Two 6206 bearings carry a wheel shaft inside a housing bored 62 H7. On the shaft, a 36 mm collar holds their inner rings exactly 20 mm apart. I need the matching piece for the outer rings, so that neither can wander along the bore. From outside, a lip in the housing stops the one next to the wheel, and a circlip the other.

It stands still while the collar turns inside it. It must never force the outer rings apart, because that would preload the bearings. Against the outer rings, the bearing data ask for a shoulder bore of no more than 56 mm. It has to slide in by hand during assembly.

The wheel's side force when turning is up to 0.7 kN. The bearings are sealed, so it stays dry. 120 a year.

This is a plain ring, turned from steel tube, parted off and faced to length. S235 is enough: after the chamfers each end still has about 430 mm² of face, so 0.7 kN presses with 1.6 MPa.

Length decides whether it works. At 19.9 mm it is 0.1 mm shorter than the collar, so the inner rings seat on the collar first and the outer rings keep a little float. A general tolerance of ±0.2 mm could use that up and preload the bearings, so the drawing must give the length as 19.9 mm +0/−0.1: even the longest ring is then 0.1 mm short.

The outside is 61.7 mm, 0.3 mm under the bore, so it drops in by hand. The 55 mm bore respects the 56 mm limit and leaves 9.5 mm round the turning collar. Chamfers of 0.5 mm on all four edges keep burrs off the bearing faces and out of the bore.

The part in FreeCAD (millimetres):

```python
"""Bearing spacer."""

import FreeCAD as App
import Part
from FreeCAD import Vector

LEAD_IN = 0.5
BEARING_D = 62
BEARING_W = 16
BEARINGS_AT = (-2, 34)
HOUSING_LIP = 55
CLIP_FLOAT = 0.1
SPACER_D, SPACER_L = BEARING_D - 0.3, BEARINGS_AT[1] - BEARINGS_AT[0] - BEARING_W - CLIP_FLOAT

spacer = Part.makeCylinder(SPACER_D / 2, SPACER_L)
spacer = spacer.cut(Part.makeCylinder(HOUSING_LIP / 2, SPACER_L + 2, Vector(0, 0, -1)))
spacer = spacer.makeChamfer(LEAD_IN, [e for e in spacer.Edges if isinstance(e.Curve, Part.Circle)])

result = spacer
Part.show(result)
```
